Machine builders connect their tooling at a robot's elbow. They need one upright face there with:

- a 15-pin D-sub socket with M3 jack screws, whose 6 mm lead already has the socket on it;
- a bulkhead union M14 x 1 for a 6 mm air tube, 16 mm across flats;
- a push button with an M12 x 0.75 thread and a 14 mm head, which frees the lift's brake.

The face stands against a flat on the edge of a 16 mm plate, 76 mm from the elbow axis. The plate has two M4 threads there, 24 mm apart and 8 mm above its underside. Outside is a moulded cover of 84 mm inner radius, with an opening 67 mm high from the plate's underside, 42 mm wide at its top and 44 mm at its foot; no gap may show round it. Expect 50 N on a plug. Quantity: 100 a year.

All three fittings must show in a 42 x 67 mm opening, so I stack them in two columns: the D-sub on end at the left, the air union and the button one above the other at the right.

The panel is 48 x 70 mm, which laps 3 mm behind the opening's top and 2 to 3 mm behind its sides. It is 4 mm thick. Its front then lies 80 mm from the axis, and its side edges just clear the cover, since √(84² - 24²) = 80.5 mm. That thickness also holds the jack screws' M3 threads and the button's fine thread directly, so neither needs a nut.

A 6.5 mm slot runs from the left edge into the D-sub's opening. The lead slips in sideways, with its socket on. The D-sub's flange is only 12.5 mm wide, so by itself it would leave about 6 x 6.5 mm of the slot open to view. I close that with a piece of black adhesive foil, 8.5 x 12 mm, stuck on the front from the flange to the panel's edge, once the lead is in and before the cover goes on. It sticks to 2.75 mm of panel above and below the slot, and its outer end lies about 2 mm behind the cover, so no gap shows. Whoever takes the lead out peels it off and sticks on a new piece afterwards.

Laser-cut 5052 sheet, tapped and anodised, is enough. A 50 N pull, 35 mm above the screws, puts about 17 MPa on the 39 x 4 mm left beside their holes.

The model, in build123d:

```python
"""User panel, drawn lying flat: y = 0 is level with the plate's underside and y runs up; z = 0 is the back, against the plate's edge."""

import math
from build123d import *

CLEAR = {3: 3.4, 4: 4.5, 5: 5.5, 6: 6.6, 8: 9}


def both_sides(*places):
    """Each place, and its mirror image across the y axis."""
    return [(side * x, y) for x, y in places for side in (-1, 1)]


AIR_LINES = [(4, 12, (-50, 22)), (4, 12, (-27, 22)), (6, 14, (-3, 22))]  # tube, bulkhead thread, place on another panel, in the robot's base; only the last one's thread is used here
DSUB_CUT = (28.8, 11.4)
DSUB_SCREWS = both_sides((16.65, 0))
USER_W = 48
USER_H = 70
USER_T = 4
USER_SCREWS, HEAD_USER_AT, HEAD_AIR_AT, LEAD_SLOT = both_sides((12, 8)), (-9, 43), (11, 36), 6.5
BUTTON_AT = (11, 58)
BUTTON_THREAD = 12
DOWN = (Align.CENTER, Align.CENTER, Align.MAX)


def on_top(places, z):
    return Locations(*[Pos(x, y, z) for x, y in places])


def drilled(diameter, depth):
    Cylinder(diameter / 2, depth, align=DOWN, mode=Mode.SUBTRACT)


def box_of(length, width, corner, place):
    with BuildSketch() as plan:
        with Locations(place):
            RectangleRounded(length, width, corner)
    return plan.sketch


def d_outline(length, width, corner=2.5):
    """Of a D-sub, whose ends lean by 10 degrees."""
    with BuildSketch() as plan:
        Trapezoid(length + 2 * corner * (1 / math.tan(math.radians(40)) - 1), width, 80)
        fillet(plan.vertices(), corner)
    return plan.sketch


HEAD_USER = Pos(*HEAD_USER_AT) * Rot(0, 0, 90)
HEAD_JACK_SCREWS = [tuple((HEAD_USER * Pos(x, y)).position)[:2] for x, y in DSUB_SCREWS]


def user_panel_outline():
    """The D-sub's lead slips in through a slot from the edge, which black adhesive foil then covers in front."""
    with BuildSketch() as plan:
        add(box_of(USER_W, USER_H, 2, (0, USER_H / 2)))
        with Locations(*USER_SCREWS):
            Circle(CLEAR[4] / 2, mode=Mode.SUBTRACT)
        with Locations(HEAD_AIR_AT):
            Circle(AIR_LINES[2][1] / 2 + 0.2, mode=Mode.SUBTRACT)
        add(HEAD_USER * d_outline(*DSUB_CUT), mode=Mode.SUBTRACT)
        with Locations(HEAD_USER_AT):
            Rectangle(USER_W, LEAD_SLOT, align=(Align.MAX, Align.CENTER), mode=Mode.SUBTRACT)
    return plan.sketch


with BuildPart() as panel:
    extrude(user_panel_outline(), USER_T)
    with on_top(HEAD_JACK_SCREWS, USER_T):
        drilled(3, USER_T)
    with on_top([BUTTON_AT], USER_T):
        drilled(BUTTON_THREAD, USER_T)

result = panel.part
```
